- The point of a robot's teaching pointer. Learners bring it to a second, fixed point and judge the gap by eye.
- Mates with an aluminium barrel: reamed hole 6 mm wide and 13 mm deep, in an end face 16 mm across.
- It must sit true to the barrel and not work loose.
- Touches at crawling speed: up to 50 N along the axis.
- The view of the point must be free from all sides.
- Indoor air, handled with bare hands.
- One per robot, 300 robots a year.

A square touch would dent neither steel nor aluminium, but touches also land askew, on the edge of the point. C45 is about twice as hard as the barrel's alloy and keeps its point longer, so the tip is a separate piece turned from C45 bar.

A shank 10 mm long and 0.03 mm over its 6 mm hole is pressed into the barrel. It needs no thread or glue, and stays on the axis. An 8 mm shoulder stops it on the barrel's end face, so its length is always the same. The hole is 3 mm deeper than the shank, so the shoulder seats first. With a grip of some 150 MPa and a friction of 0.1, pressing in takes about π × 6 × 9.5 × 150 × 0.1 = 2700 N. That would crush the point, so a hollow punch with a matching cone pushes on the steep part behind it, where the tip narrows from 7 to 4.4 mm.

The tip stands out 26 mm. It stays thick for 11 mm, then narrows quickly to 4.4 mm and runs in a slim cone to the end, which leaves the view free. The end is a flat 1.2 mm across: small enough to aim with, and at 50 N it carries 50 / (π × 0.6²) = 44 MPa, far below the steel's yield. Blackening alone hardly stops rust from fingers, but it holds a film of oil that does; the tip is wiped with oil again after handling.

The part in build123d (millimetres):

```python
"""Pointer tip."""

from build123d import *

LEAD = 0.5  # lead-in chamfer of the shank's end
PRESS = 0.03
TIP_D = 8
TIP_L = 26


def figure(points):
    """A sketch through (u, v) or (u, v, corner radius)."""
    with BuildSketch() as sketch:
        Polygon(*[p[:2] for p in points], align=None)
        for u, v, radius in [p for p in points if len(p) > 2]:
            fillet(sketch.vertices().sort_by_distance((u, v, 0))[0], radius)
    return sketch.sketch


def eased(profile):
    """A turned profile, given anticlockwise as (r, z), with a lead-in chamfer at each square outside corner whose sides are both longer than twice LEAD."""
    out = []
    for before, here, after in zip([profile[-1], *profile], profile, [*profile[1:], profile[0]]):
        a, b = Vector(here[:2]) - Vector(before[:2]), Vector(after[:2]) - Vector(here[:2])
        if len(here) == 2 and here[0] and a.normalized().cross(b.normalized()).Z > 0.95 and min(a.length, b.length) > 2 * LEAD:
            out += [tuple(Vector(here) - a.normalized() * LEAD)[:2], tuple(Vector(here) + b.normalized() * LEAD)[:2]]
        else:
            out.append(here)
    return out


def spin(plane, profile, mode=Mode.ADD, points=((0, 0),)):
    """Revolves (r, z) about the plane's normal, at each of the points."""
    solid = Solid.revolve((Plane.XZ * figure(profile)).face(), 360, Axis.Z)
    add([plane.location * Pos(*p) * solid for p in points], mode=mode)


TIP_SHANK = (6, 10)
POINTER_TIP = eased([(0, -TIP_SHANK[1]), ((TIP_SHANK[0] + PRESS) / 2, -TIP_SHANK[1]), ((TIP_SHANK[0] + PRESS) / 2, 0), (TIP_D / 2, 0), (TIP_D / 2 - 0.5, 11), (2.2, 14), (0.6, TIP_L), (0, TIP_L)])
profile = POINTER_TIP

with BuildPart() as piece:
    spin(Plane.XY, profile)

result = piece.part
```
